Two hydraulic cylinders raise a dredging robot's head, and one of these joins each end of a cylinder to its bracket. The bracket is a pair of 8 mm lugs, 22 mm apart, with 16.3 mm holes. Between them sits the cylinder's eye, 20 mm wide with a 16.2 mm hole, which must swing freely. The cylinder pushes with up to 12.9 kN. The joint is under water much of the time, and must come apart on site with spanners. With 20 robots a year, that makes 80.

The eye's hole sets the diameter at 16 mm, and bending is the case to check. The lugs' middles lie 15 mm from the eye's, so the moment is 6.4 kN × (15 − 5) mm = 64 N m, or about 160 MPa. Cold-drawn 304 carries that, and it won't rust fast in the hole as plain steel would.

Each end is turned down to an M12 thread, 18 mm long, for a lock nut. The plain middle is 39 mm long where lugs and gap make 38. The nuts therefore tighten against the pin's own shoulders and cannot squeeze the lugs onto the eye. A relief groove beside each shoulder lets the thread run out and the nut seat flat. Both ends are alike, so the pin goes in from either side.

The model, in OpenSCAD:

```openscad
// Cylinder pin.

$fn = 96;

pitch = 1.75;  // M12
plate = 8;
lug_gap = 22;

d = 16;
grip = lug_gap + 2 * plate + 1;
thread = 12;
end = 18;
edge = 1;

relief = 2 * pitch;
relief_d = thread - 1.5 * pitch;
length = 2 * end + grip;

// Radius and height along the stepped round face, with its outside corners chamfered.
module contour() {
    polygon([
        [0, 0],
        [thread / 2 - edge, 0],
        [thread / 2, edge],
        [thread / 2, end],
        [d / 2 - edge, end],
        [d / 2, end + edge],
        [d / 2, end + grip - edge],
        [d / 2 - edge, end + grip],
        [thread / 2, end + grip],
        [thread / 2, length - edge],
        [thread / 2 - edge, length],
        [0, length]
    ]);
}

module half_section() {
    difference() {
        contour();
        for (z = [end - relief, end + grip])
            translate([relief_d / 2, z])
                square([relief_d, relief]);
    }
}

rotate_extrude()
    half_section();
```
